Magnetic frame of a two-phase stepper motor with a 1.8° step. Lengths run from its front face.

- Rotor: 25 mm across, 50 teeth with 0.93 mm grooves, standing from 0.15 to 21.95; air gap 0.05 mm.
- Windings: eight coils, alternately phase A and B, each of 25 turns of two 0.44 mm wires. Insulation 0.7 mm thick lines the slots. A 0.8 mm thick winding nozzle must pass between the coils.
- Front cap: fits over the corners with a 50 mm register, 2 mm deep.
- Rear cap: a 25.09 mm spigot enters the bore by 1.1 mm and must stay 0.4 mm off the rotor.
- Four M3 screws pass through on a 31 mm square.
- Envelope: 42.3 mm square.
- Torque 0.42 N m; flux alternates at up to 500 Hz.
- Dry indoor air, up to 80 °C.
- 300,000 pieces a year.

Flux that alternates at 500 Hz would heat solid iron, so I stack 0.35 mm sheets of M270-35A, stamped and interlocked in the die. Sixty-seven sheets make 23.45 mm, which covers the rotor, its clearance and the rear spigot.

Eight poles at 45° stand 6.25 rotor tooth pitches apart. The odd quarter gives the 1.8° step between phases. Each pole carries six teeth, matched to the rotor's 7.2° pitch. The poles are 4 mm wide and the slots run out to 19.1 mm from the axis, which leaves a 1.9 mm yoke at the flats and the rest for copper. The 1.4 mm slot mouths let the nozzle through.

The bore is honed to 25.1 mm. The corner arcs are then ground true to it at 49.99 mm, because the front cap centres on them. They have a 0.2 mm lead-in. Four 3.4 mm holes pass the screws, and the outside is painted black, with the corner arcs masked: they have only 0.01 mm of play in the front cap's register, and a coat of 0.02 mm would add 0.04 mm to their diameter.

The model, in CadQuery:

```python
"""Stator core. The stack as one solid, without the fine seams and the interlocks of its sheets"""

import math

import cadquery as cq

SIDE = 42
SHEET = 0.35  # of stator and rotor
STACK_L = 67 * SHEET
HOLE_SQUARE = 31
PLAY = 0.01
REGISTER_D = 50
SCREW_HOLE = 3.4
STATOR_BLEND = 3
STACK_CHAMFER = 0.2  # clears the root of the front cap's lips
POLES, POLE_TEETH, ROTOR_TEETH = 8, 6, 50
ROTOR_D = 25
AIR_GAP = 0.05
YOKE_R, SHOE_R, POLE_W, SLOT_MOUTH, SLOT_R = 19.1, 13.65, 4, 1.4, 1.2  # slots between two octagons
GROOVE_W = 0.93
STATOR_GROOVE = 0.5
BORE_D = ROTOR_D + 2 * AIR_GAP
POLE_PITCH, TOOTH_PITCH = 360 / POLES, 360 / ROTOR_TEETH


def octagon(apothem):
    """An octagon with a flat across each pole."""
    corner_d = 2 * apothem / math.cos(math.pi / POLES)
    return (
        cq.Workplane("XY")
        .polygon(POLES, corner_d)
        .extrude(STACK_L)
        .rotate((0, 0, 0), (0, 0, 1), POLE_PITCH / 2)
    )


def slots():
    """The eight winding slots and their mouths."""
    poles = (
        cq.Workplane("XY")
        .polarArray(YOKE_R, 0, 360, POLES)
        .rect(SHOE_R, POLE_W)
        .extrude(STACK_L)
    )
    mouths = (
        cq.Workplane("XY")
        .polarArray(SHOE_R, POLE_PITCH / 2, 360, POLES)
        .rect(POLE_W, SLOT_MOUTH)
        .extrude(STACK_L)
    )
    return (
        octagon(YOKE_R)
        .cut(octagon(SHOE_R).rotate((0, 0, 0), (0, 0, 1), POLE_PITCH / 2))
        .cut(poles)
        .edges("|Z")
        .fillet(SLOT_R)
        .union(mouths)
    )


r = (REGISTER_D - PLAY) / 2
core = (
    cq.Workplane("XY")
    .rect(SIDE, SIDE)
    .extrude(STACK_L)
    .intersect(cq.Workplane("XY").circle(r).extrude(STACK_L))
    .edges("|Z")
    .fillet(STATOR_BLEND)
    .cut(cq.Workplane("XY").circle(BORE_D / 2).extrude(STACK_L))
    .cut(slots())
)

grooves = POLE_TEETH - 1
for pole in range(POLES):
    first = pole * POLE_PITCH - (grooves - 1) / 2 * TOOTH_PITCH
    core = core.cut(
        cq.Workplane("XY")
        .polarArray(BORE_D / 2, first, (grooves - 1) * TOOTH_PITCH, grooves)
        .slot2D(2 * STATOR_GROOVE, GROOVE_W)
        .extrude(STACK_L)
    )

core = core.cut(
    cq.Workplane("XY")
    .rarray(HOLE_SQUARE, HOLE_SQUARE, 2, 2)
    .circle(SCREW_HOLE / 2)
    .extrude(STACK_L)
)

# lead-in on the corner arcs
lead_in = (
    cq.Workplane("XZ")
    .polyline([(r - STACK_CHAMFER, 0), (r + 1, 0), (r + 1, STACK_CHAMFER + 1)])
    .close()
    .revolve(360, (0, 0, 0), (0, 1, 0))
)

result = core.cut(lead_in)
```
